In a two-leaf outdoor gate, this is the free upright edge of the left leaf, which is bolted at top and bottom and holds the right leaf shut through a striker 1130 mm above the floor. The leaf is 40 mm deep, the sill's top lies 5 mm and the head 2165 mm above the floor, and the right leaf begins 3 mm beyond the gate's middle. On the stile's back, measured from that middle, the striker takes up 6 to 31 mm, two shoot-bolt cases 40 to 80 mm, and a ventilation screen starts at 85 mm and needs 8 mm to lie on; people handle the leaf by this edge, and 120 are needed a year.

Between its two bolts the stile is a beam about 2.1 m long, pulled at mid-height by the other leaf's lock. Steel tube, 90 x 40 x 2.5 mm, gives the stiffness at low weight, and it only has to be sawn.

- Its second moment is about (90 x 40³ - 85 x 35³) / 12 = 176 000 mm⁴. Each 100 N at the striker bends it by 100 x 2150³ / (48 x 210 000 x 176 000) = 0.6 mm.
- The width follows from what sits on its back. It runs from 3 to 93 mm from the gate's middle, so striker, bolt cases and the screen's rim lie side by side, and 6 mm remain between the leaves.
- The length of 2150 mm leaves 5 mm at sill and head.
- The outer edges of both sawn ends are broken by 0.25 mm, because a hand can meet them. The stile is painted with the welded leaf.

CAD program (CadQuery, mm):

```python
"""Gate meeting stile, upright along Z.

Z = 0 is its lower end, 10 above the floor; X = 0 is the middle of its width, 48 from the gate's middle.
"""

import cadquery as cq

EDGE_BREAK = 0.25  # on the cut edges that a hand meets
CLEAR_H = 2165
LEAF_Z = (10, CLEAR_H - 5)
LEAF_T = 40
LEAF_WALL = 2.5
MEETING_STILE_W = 90


def rounded_bar(width, depth, length, radius):
    """Rectangular bar along Z from 0, with rounded corners."""
    return (
        cq.Workplane("XY")
        .box(width, depth, length, centered=(True, True, False))
        .edges("|Z")
        .fillet(radius)
    )


width = MEETING_STILE_W
length = LEAF_Z[1] - LEAF_Z[0]

bore = rounded_bar(width - 2 * LEAF_WALL, LEAF_T - 2 * LEAF_WALL, length, 0.5 * LEAF_WALL)

result = (
    rounded_bar(width, LEAF_T, length, 1.5 * LEAF_WALL)
    .faces("<Z or >Z")
    .edges()
    .chamfer(EDGE_BREAK)
    .cut(bore)
)
```
